A drone's satellite receiver, which also contains its compass, stands on a thin mast above the deck. This piece joins the two.

- Mast: a plain 6 mm aluminium rod, upright, with a square-cut end. It must not be threaded or drilled.
- Receiver: a flat-bottomed plastic disc, 55 mm across and 34 g, which is glued on. It must sit square to the mast and centred by eye.
- A 3 mm cable comes up beside the mast to the underside of the receiver, about 17 mm from the axis.
- Nothing magnetic may be used this close to the compass.
- Acceleration reaches 3.1 g, about 1 N, along with vibration and rain.
- 150 a year.

The compass rules out steel, and the load is about 1 N, so I choose 6061-T6, turned from bar. Turning cuts the flange square to the bore, which is what keeps the receiver level.

The bore is 6.1 mm, giving the rod 0.05 mm of adhesive all round. It is 11 mm deep and blind, so the rod's end sets the height. The bond covers about π x 6 x 11 = 207 mm², far more than the load needs. The depth is there to hold the receiver upright.

The neck is 10 mm outside, leaving a wall of nearly 2 mm. The flange is 24 mm across and 3 mm thick. That is a broad glue face, yet it stops at 12 mm radius, so the cable passes outside it.

Anodising keeps rain from dulling it.

The model, in build123d:

```python
"""Mast seat."""

from build123d import *

MAST_HOLE = 6.1
SEAT_D = 24
SEAT_H = 14
SEAT_NECK = 10
SEAT_T = 3


def half_section(points):
    """The (radius, z) outline of a round piece, to be revolved about Z."""
    with BuildSketch(Plane.XZ) as outline:
        with BuildLine():
            Polyline(*points, close=True)
        make_face()
    return outline.sketch


def make_turned(points):
    with BuildPart() as part:
        revolve(half_section(points), Axis.Z)
    return part.part


bore = MAST_HOLE / 2

result = make_turned([(bore, 0), (bore, SEAT_T - SEAT_H), (SEAT_NECK / 2, SEAT_T - SEAT_H), (SEAT_NECK / 2, 0), (SEAT_D / 2, 0), (SEAT_D / 2, SEAT_T), (0, SEAT_T), (0, 0)])
```
